- Purpose: keeps the arm of a heat press from lifting off its adjusting spindle while the press is shut.
- Spindle: steel, stepping down from 14 to 12 mm. The collar sits on that step, which is the datum.
- Below: a steel washer, 15 mm bore and 28 mm outside, with its top 0.8 mm under the datum. The arm pushes it up against the collar.
- Above: a handwheel hub, 32 mm across, rests on the collar 8.5 mm above the datum.
- Load: 1.7 kN upwards at each pressing, and 3.3 kN in misuse. None of it may reach the handwheel.
- The collar turns with the spindle; the washer does not.
- Indoors, lightly greased. 4,000 a year.

The whole pressing force crosses this small ring, so it needs a positive hold on the spindle; a set screw could slip. I cross-drill it for a 4 mm slotted spring pin. The pin shears at two places: 1,700 N / (2 x 8 mm²) = 106 MPa, and about twice that in misuse.

The hole runs through at mid-height and leaves 2.25 mm of metal above and below. At 20 mm outside, the collar overlaps the washer's 15 mm bore by 2.5 mm all round, which gives 137 mm² of contact and 12 MPa. The 12.2 mm bore slips over the spindle but not over its step.

It is turned from free-cutting steel bar, parted off, faced to 8.5 mm because the wheel's height depends on it, then drilled and zinc-plated. The top edge has a 0.5 mm chamfer.

The model, in FreeCAD:

```python
"""Collar."""

import FreeCAD as App
import Part
from FreeCAD import Vector

COLLAR_D = 20
COLLAR_H = 8.5
COLLAR_PIN_D, COLLAR_PIN = 4, 120  # it holds the arm down
STEM_D = 12

r, bore = COLLAR_D / 2, STEM_D / 2 + 0.1

pin = Part.makeCylinder(
    COLLAR_PIN_D / 2, 2 * COLLAR_D, Vector(-COLLAR_D, 0, COLLAR_H / 2), Vector(1, 0, 0)
)
pin.rotate(Vector(0, 0, 0), Vector(0, 0, 1), COLLAR_PIN)

collar = Part.makeCylinder(r, COLLAR_H)
top_edges = [e for e in collar.Edges if e.BoundBox.ZMin > COLLAR_H - 0.01]
collar = collar.makeChamfer(0.5, top_edges)
collar = collar.cut(Part.makeCylinder(bore, COLLAR_H)).cut(pin)

result = collar
Part.show(result)
```
